Where a servo motor's encoder lead leaves its plastic cover, a small seal has to keep out oil mist and splashed water.

- Lead: round sheath, 5.8 mm across.
- Seat in the cover: drilled 8.4 mm, straight for 5.7 mm above its floor, with a wider conical mouth outside.
- The lead is threaded through by hand before its stop is crimped on, then drawn back. The stop takes the pull, so the seal carries none.
- It must stay in the seat by its own grip and seal on both the sheath and the seat.
- Temperature up to about 95 °C; target IP65.
- 30,000 a year.

The gap between sheath and seat is (8.4 − 5.8)/2 = 1.3 mm. A plain sleeve thick enough to seal would grip over its whole length and be hard to thread, so this one touches at two rings only.

It is a nitrile sleeve 5.4 mm long, with two rounded beads inside and two opposite them outside. At the beads the wall is about 1.63 mm free, so it is squeezed by some 20%. Between them it thins to 0.9 mm, which gives the rubber somewhere to go. Two beads in a row leave a second barrier if dirt lifts the first.

Nitrile suits the oil, though 95 °C is near its limit. The piece is pressed in a mould that parts at the waist, which keeps flash off the beads.

The part in CadQuery (millimetres):

```python
"""Lead seal. A sleeve between the lead and its seat; z = 0 lies on the seat's floor."""

import cadquery as cq

ENCODER_LEAD_D = 5.8
LEAD_SEAT_D = 8.4
LEAD_SEAL_L, LEAD_SEAL_BEAD = 5.4, 0.2  # two beads inside and two outside, squeezed 20% between lead and seat

ribbed = [(k * LEAD_SEAL_L / 4, LEAD_SEAL_BEAD if k % 2 else -LEAD_SEAL_BEAD) for k in range(5)]  # (z, how far it stands into what it seals)
outside = [(LEAD_SEAT_D / 2 + bead, z) for z, bead in ribbed]
inside = [(ENCODER_LEAD_D / 2 - bead, z) for z, bead in ribbed[::-1]]

# the half section, with the crests of the beads rounded
profile = cq.Sketch().polygon(outside + inside + outside[:1]).vertices(">X or <X").fillet(0.8)
seal = cq.Workplane("XZ").placeSketch(profile).revolve(360, (0, 0, 0), (0, 1, 0))

result = seal
```
